This guard covers one end of a gripper's aluminium head, and the same piece must fit both ends. With the bottom centre of the 17 × 13 mm end face as datum, there are M1.6 threads at y = ±7, z = 5 mm, and locating holes, 1.5 mm across and deep, with a 0.3 mm chamfer at the mouth, at y = ±7, z = 8.5. Two 2 mm guide pins stand out 2.5 mm at y = ±5.3, z = 11.1, and may be 0.26 mm over length. A jaw's tail, 10 mm wide, slides out above z = 9.6, up to 5.5 mm from the face. At one end the guard must also clamp two upright 4 mm sensors against the face, at y = ±2.2; at the other an air fitting reaches up to z = 0.9. Hand-held screwdrivers, light knocks, 5 to 60 °C. 6,000 a year.

One moulding in PA6-GF30 serves both ends, so one tool makes all 6,000. The glass fibre gives the stiffness that clamping the sensors needs.

Two saddles, 3.9 mm deep, take the 4 mm barrels: the 0.1 mm of nip and the 1.4 mm wall behind them are the clamp, with no extra parts. At the other end the saddles stay empty.

The cap starts at z = 1, just above the air fitting, and is 5.3 mm thick. A notch 10.4 mm wide lets the jaw's tail through. Pockets 2.9 mm deep take the pin ends with 0.4 mm to spare, so an overlong pin cannot hold the cap off the face.

Pegs of 1.4 mm locate the cap, and the screws only pull. Their heads sit in open pockets on 1.2 mm floors. Outer corners have a 4.6 mm radius against knocks. The screw pockets and the notch have 1° of draft, and the tool parts at the inner face.

CAD program (CadQuery, mm):

```python
"""End cap."""

from math import radians, tan
import cadquery as cq

LEAD = 0.3  # lead-in of the pilot pins
HEAD_L = 25
HEAD_H = 13
CHANNEL_Z = 9.4
GUIDE_Y, GUIDE_Z = 5.3, 11.1  # middle of each guide rod
GUIDE_L = 30
SENSOR_D, SENSOR_Y = 4, 2.2  # each bears on the head's flat end
CAP_T, CAP_W, CAP_R = 5.3, 16.9, 4.6
CAP_Z0, CAP_Z1 = 1, 12.8
CAP_EDGE_R, CAP_FLARE = 0.4, 2
CAP_NOTCH_W = 10.4
DRAFT = 1
CAP_SCREW_Y, CAP_SCREW_Z = 7, 5
CAP_POCKET_D, CAP_FLOOR = 4.2, 1.2
M1_6_CLEAR = 1.8
PILOT_Z, PILOT_D, PILOT_L = 8.5, 1.4, 1.2
SADDLE_D, SENSOR_NIP = 4.1, 0.1  # the wall behind the two saddles is the clamp's spring
RIDGE_X = 3.3  # the ridge between the saddles ends here
GUIDE_POCKET_D, GUIDE_FLOAT = 2.1, 0.4  # round each end of a guide rod; either pocket takes the pin's whole length tolerance
CAP_INSIDE_R = 0.3


def cap_skin():
    """The end cap as it shows from outside; its inner face lies on x = 0."""
    lean = CAP_T * tan(radians(DRAFT))
    side = CAP_W / 2 - CAP_T * tan(radians(CAP_FLARE))
    profile = (
        cq.Workplane("XZ")
        .polyline([(0, CAP_Z0), (2 * CAP_T, CAP_Z0 + 2 * lean), (2 * CAP_T, CAP_Z1 - 2 * lean), (0, CAP_Z1)])
        .close()
        .extrude(CAP_W, both=True)
    )
    skin = (
        cq.Workplane("XY")
        .polyline([(0, -CAP_W / 2), (CAP_T, -side), (CAP_T, side), (0, CAP_W / 2)])
        .close()
        .extrude(HEAD_H)
        .edges("|Z")
        .edges(">X")
        .fillet(CAP_R)
        .intersect(profile)
        .edges()
        .filter(lambda e: e.Center().x > 0.01 and e.BoundingBox().zlen < 1)
        .fillet(CAP_EDGE_R)
    )
    # Notch for the jaw's tail
    inner = cq.Sketch().rect(CAP_NOTCH_W, HEAD_H).vertices().fillet(CAP_INSIDE_R).reset()
    outer = (
        cq.Sketch()
        .rect(CAP_NOTCH_W + 4 * lean, HEAD_H + 4 * lean)
        .vertices()
        .fillet(CAP_INSIDE_R + 2 * lean)
        .reset()
    )
    notch = (
        cq.Workplane("YZ", origin=(0, 0, CHANNEL_Z + HEAD_H / 2))
        .placeSketch(inner, outer.moved(cq.Location(cq.Vector(0, 0, 2 * CAP_T))))
        .loft()
    )
    # Open pockets and holes for the screws
    pocket = (
        cq.Workplane(
            obj=cq.Solid.makeCone(
                CAP_POCKET_D / 2,
                CAP_POCKET_D / 2 + lean,
                CAP_T,
                cq.Vector(CAP_FLOOR, CAP_SCREW_Y, CAP_SCREW_Z),
                cq.Vector(1, 0, 0),
            )
        )
        .faces("<X")
        .edges()
        .fillet(CAP_INSIDE_R)
    )
    holes = (
        cq.Workplane("YZ")
        .pushPoints([(CAP_SCREW_Y, CAP_SCREW_Z), (-CAP_SCREW_Y, CAP_SCREW_Z)])
        .circle(M1_6_CLEAR / 2)
        .extrude(CAP_T)
    )
    return skin.cut(notch).cut(pocket).cut(pocket.mirror("XZ")).cut(holes)


# Saddles that clamp two sensors against the head, under the jaw's tail
saddles = (
    cq.Workplane("XY")
    .pushPoints([(0, SENSOR_Y), (0, -SENSOR_Y)])
    .slot2D(2 * (SENSOR_D - SENSOR_NIP), SADDLE_D)
    .extrude(HEAD_H)
    .union(cq.Workplane("XY").rect(2 * RIDGE_X, 2 * SENSOR_Y).extrude(HEAD_H))
    .edges("|Z")
    .edges(">X")
    .fillet(CAP_INSIDE_R)
)

# Pockets for the ends of the guide rods
rod_ends = (
    cq.Workplane("YZ")
    .pushPoints([(GUIDE_Y, GUIDE_Z), (-GUIDE_Y, GUIDE_Z)])
    .circle(GUIDE_POCKET_D / 2)
    .extrude((GUIDE_L - HEAD_L) / 2 + GUIDE_FLOAT)
    .faces(">X")
    .edges()
    .fillet(CAP_INSIDE_R)
)

# Pilot pins
pins = (
    cq.Workplane("YZ")
    .pushPoints([(CAP_SCREW_Y, PILOT_Z), (-CAP_SCREW_Y, PILOT_Z)])
    .circle(PILOT_D / 2)
    .extrude(-PILOT_L)
)

cap = (
    cap_skin()
    .cut(saddles)
    .cut(rod_ends)
    .union(pins)
    .faces("<X")
    .edges()
    .chamfer(LEAD)
    .edges("%CIRCLE")
    .filter(lambda e: abs(e.Center().x) < 0.01 and abs(e.radius() - PILOT_D / 2) < 0.01)
    .fillet(CAP_INSIDE_R)
)

result = cap
```
